Folding bellows cover one stretch of a linear slide, and their near side edge needs a strip below it that keeps chips from flying in under the edge and holds it up if it sags. The edge runs 30 mm outboard of the guide shaft's axis and 19.5 mm above the machine bed. It covers up to 357 mm, measured from the far end block. The carriage passes over the strip with its underside at 20 mm, and the shaft's support web reaches 12 mm outboard at this height.

Spacers with their tops 16 mm above the bed stand 21 mm outboard of the axis, at 14, 80, 146, 212, 278 and 344 mm from the block, over M3 threads. M8 bed bolts with 13 mm heads lie below, 25.5 mm outboard, at 55, 194 and 333 mm; they must go in with the strip fitted. Chips and dust fall here. Make 500 a year.

Only the bellows' edge ever rests on it, so a flat strip does: 3 mm 6061-T6, laser-cut and powder coated black. On the spacers its top lies at 19 mm, 0.5 mm under the bellows and 1 mm under the carriage.

It is 356 mm long and 23 mm wide, from 14 to 37 mm outboard. That clears the web by about 2 mm and reaches 7 mm beyond the bellows' edge.

Six countersunk holes keep the M3 heads flush, as the carriage would hit anything higher than 1 mm. Three 15 mm holes let the bed bolts' heads and their key through, with 4 mm of strip left on each side. They reach 3 mm outboard of the bellows' edge, so if left open, each would leave 12 mm of the edge with no strip below it and let chips in. Three rubber plugs therefore come with the strip, 15.3 mm across and 3 mm thick, to be pressed in flush once the bolts are tight.

The part in build123d (millimetres):

```python
"""Near bracing rail.

x = 0 is the strip's middle, 179 mm from the far end block, which lies towards +x. y = 0 is below the shaft's axis, and outboard is -y.
z = 0 is the underside, 16 mm above the bed. BOLT_X, BRACE_X and POST_X count from midway between the end blocks.
"""

from build123d import *

SPAN = 540  # between the end blocks
SHAFT_Y = 50
CLEAR = {3: 3.4, 4: 4.5, 8: 9, 14: 15}
BOLT_Y = 25.5
BOLT_X = [-202 + 139 * k for k in range(4)]
BRACE_L = 356
BRACE_T = 3
BRACE_IN = 64
BRACE_OUT = 87
BRACE_X = SPAN / 2 - 1 - BRACE_L / 2  # the strip's middle; its end stays 1 mm off the far end block
ACCESS_D = 15  # lets a key reach the bed bolts, then takes a rubber plug
POST_X = [BRACE_X + 66 * (k - 2.5) for k in range(6)]  # spacers under a bracing rail
POST_Y = 21
POST_SCREW = 3
SUNK_HEAD = 6.72  # across the head of an ISO 10642 M3
HIGH = (Align.CENTER, Align.CENTER, Align.MAX)


def drilled(places, d, depth, sink=0):
    with Locations(*places):
        Cylinder(d / 2, depth, align=HIGH, mode=Mode.SUBTRACT)
        if sink:
            Cone(d / 2, d / 2 + sink, sink, align=HIGH, mode=Mode.SUBTRACT)


side = -1

with BuildPart() as strip:
    with BuildSketch():
        with Locations((0, side * ((BRACE_IN + BRACE_OUT) / 2 - SHAFT_Y))):
            Rectangle(BRACE_L, BRACE_OUT - BRACE_IN)
        with Locations([(x - BRACE_X, side * BOLT_Y) for x in BOLT_X[1:]]):
            Circle(ACCESS_D / 2, mode=Mode.SUBTRACT)
    extrude(amount=BRACE_T)
    drilled([(x - BRACE_X, side * POST_Y, BRACE_T) for x in POST_X], CLEAR[POST_SCREW], BRACE_T, (SUNK_HEAD - CLEAR[POST_SCREW]) / 2)

result = strip.part
```
